Customers bolt their tools to this part, the last piece of a 60 kg robot. Datum: the front face of the crossed roller bearing that carries it.

- Tool face to ISO 9409-1-100-6-M8, 27 mm ahead: 125 mm outside, 63 mm recess, six M8 and one 8 mm dowel hole on a 100 mm circle.
- The output shaft ends 4.2 mm behind the datum, inside the bearing's 70 mm bore, with six M8 threads on a 44 mm circle.
- The bearing's inner ring must be clamped against the shaft's collar.
- A lip seal runs on an 80 mm track from 4 to 12 mm ahead. The fixed cap that holds it ends at 12 mm and is 126 mm across. Its rim has a dimple that must line up with one on this part's rim, opposite the dowel hole, when the axis stands at 0.
- Peak torque 300 Nm.
- Tools are changed often, in coolant mist.
- 1,200 a year.

Threads that see many tool changes, and a track for a lip seal, ask for steel. I turn the flange from quenched and tempered 42CrMo4 bar, induction-harden the 80 mm track to 55 HRC, grind it and blacken the part. The bar itself has only about 30 HRC, and with grit from the coolant mist the lip would wear a groove in it.

From the rear it starts with a 70 mm pilot, 4 mm long, that centres in the bearing's bore. The pilot stops 0.2 mm short of the shaft's end, so the shoulder behind the seal track presses on the inner ring and clamps it. The 125 mm disc begins 13 mm ahead, 1 mm clear of the cap, and is 14 mm thick. The tool's M8 threads end 12 mm in, one and a half diameters, and only their 6.75 mm tapping drill runs on through the disc. Threaded right through, they would let a screw that reaches more than 15 mm in strike the fixed cap and jam the flange. A screw that is too long binds at the thread's end instead, 3 mm short of the cap. That would still leave the tool loose, so I have the blackened rim laser-marked "M8, 12 mm deep at most".

The six screws to the shaft sit in the 63 mm recess, with their heads sunk flush with its floor so that a tool's spigot can enter. At about 29 kN each they squeeze the bearing's ring between flange and collar. Friction there, at 37 mm radius, holds 6 x 29 x 0.15 x 0.037 = 0.97 kNm, three times the peak.

The model, in build123d:

```python
"""Tool flange. The bearing's front face, the brief's datum, lies at z = 108; z points toward the tool."""

import math
from collections import namedtuple
from build123d import *

PX, PY, PZ = Vector(1, 0, 0), Vector(0, 1, 0), Vector(0, 0, 1)
Holes = namedtuple("Holes", "at out d depth kind through sink", defaults=("clear", True, None))


def facing(origin, normal):
    """The plane through origin that looks along normal."""
    across = PY if abs(normal.X) > 0.9 else PX
    return Plane(Vector(origin), across - normal * across.dot(normal), normal)


def polar(radius, angle):
    return radius * math.cos(math.radians(angle)), radius * math.sin(math.radians(angle))


def circle_of(centre, normal, diameter, count, start=None):
    """Points on a bolt circle; by default they straddle the centre lines."""
    start = 180 / count if start is None else start
    return [facing(centre, normal).from_local_coords(polar(diameter / 2, start + 360 * k / count)) for k in range(count)]


def zero_mark(at, out):
    """One of the two dimples that line up when an axis stands at 0."""
    return Holes([Vector(at) + out], out, 3, 3, "mark", False)


HAND = 135
LEAD_IN = 0.5
PITCH = {3: 0.5, 4: 0.7, 5: 0.8, 6: 1, 8: 1.25, 10: 1.5, 12: 1.75, 16: 2, 20: 2.5}
TILT_FACE = 108
HUB_BOLTS = (44, 6)
FLANGE_MARK = zero_mark((-62.5, 0, HAND - 9), -PX)
TOOL_BOLTS, FLANGE_T = (100, 6), 14
TOOL_FLANGE = [(0, 104), (35, 104), (35, TILT_FACE), (40, TILT_FACE), (40, HAND - FLANGE_T), (62.5, HAND - FLANGE_T), (62.5, HAND), (31.5, HAND), (31.5, HAND - 6), (0, HAND - 6)]
# the tool's threads end 2 short of the disc's back, so that a long screw binds before it meets the cap; laser mark on the rim: "M8, 12 mm deep at most"
FLANGE_HOLES = [Holes(circle_of((0, 0, 121), PZ, *HUB_BOLTS), PZ, 9, 17, sink=(14, 8)), Holes(circle_of((0, 0, HAND), PZ, *TOOL_BOLTS), PZ, 8, FLANGE_T - 2, "tap", False),
                Holes([(TOOL_BOLTS[0] / 2, 0, HAND)], PZ, 8, 8, "ream", False)]


def broken(profile, edge=LEAD_IN, sharp=None):
    """The half section with its square outside corners chamfered, but for those at radius sharp."""
    area = sum(a[0] * b[1] - b[0] * a[1] for a, b in zip(profile, profile[1:] + profile[:1]))
    out = []
    for a, b, c in zip(profile[-1:] + profile[:-1], profile, profile[1:] + profile[:1]):
        p, q = Vector(b[:2]) - Vector(a[:2]), Vector(c[:2]) - Vector(b[:2])
        square = p.normalized().cross(q.normalized()).Z * math.copysign(1, area) > 0.99
        if edge and square and len(b) == 2 and b[0] not in (0, sharp) and min(p.length, q.length) > 2.5 * edge:
            out += [tuple(Vector(b) - p.normalized() * edge)[:2], tuple(Vector(b) + q.normalized() * edge)[:2]]
        else:
            out.append(b)
    return out if area > 0 else out[::-1]


def outline(points, plane=Plane.XY):
    """A polygon; a third number rounds that corner."""
    with BuildSketch(plane) as sketch:
        Polygon(*(p[:2] for p in points), align=None)
        for p in points:
            if len(p) > 2:
                fillet(sketch.vertices().sort_by_distance((*p[:2], 0))[0], p[2])
    return sketch.sketch


def turned(profile, at=(0, 0, 0), axis=PZ, mode=Mode.ADD):
    plane = facing(at, axis)
    revolve(outline(profile, Plane(plane.origin, plane.x_dir, -plane.y_dir)), Axis(plane.origin, axis), mode=mode)


def drill_size(holes):
    """Diameter and full depth of the drill that makes these holes."""
    if holes.kind == "tap":
        return round((holes.d - PITCH[holes.d]) * 20) / 20, holes.depth + 2 * PITCH[holes.d]
    return (holes.d - 0.2, holes.depth + 1) if holes.kind == "ream" else (holes.d, holes.depth)


def drilled(*sets):
    bits = []
    for holes in sets:
        r, (d, depth) = holes.d / 2, drill_size(holes)
        top = [(0, holes.sink[1]), (holes.sink[0] / 2, holes.sink[1]), (holes.sink[0] / 2, 0), (r, 0)] if holes.sink else [(0, 0.2), (r, 0.2)]
        end = [(r, -holes.depth - 0.5), (0, -holes.depth - 0.5)] if holes.through else [(r, -holes.depth), (d / 2, -holes.depth), (d / 2, -depth), (0, -depth - (0.3 if holes.kind == "mark" else 0.18) * d)]
        with BuildPart() as bit:
            turned(top + end)
        bits += [facing(p, holes.out).location * bit.part for p in holes.at]
    add(bits, mode=Mode.SUBTRACT, clean=False)


def lathe_piece(profile, *holes):
    with BuildPart() as piece:
        turned(broken(profile))
        if holes:
            drilled(*holes)
    return piece.part


result = lathe_piece(TOOL_FLANGE, *FLANGE_HOLES, FLANGE_MARK)
```
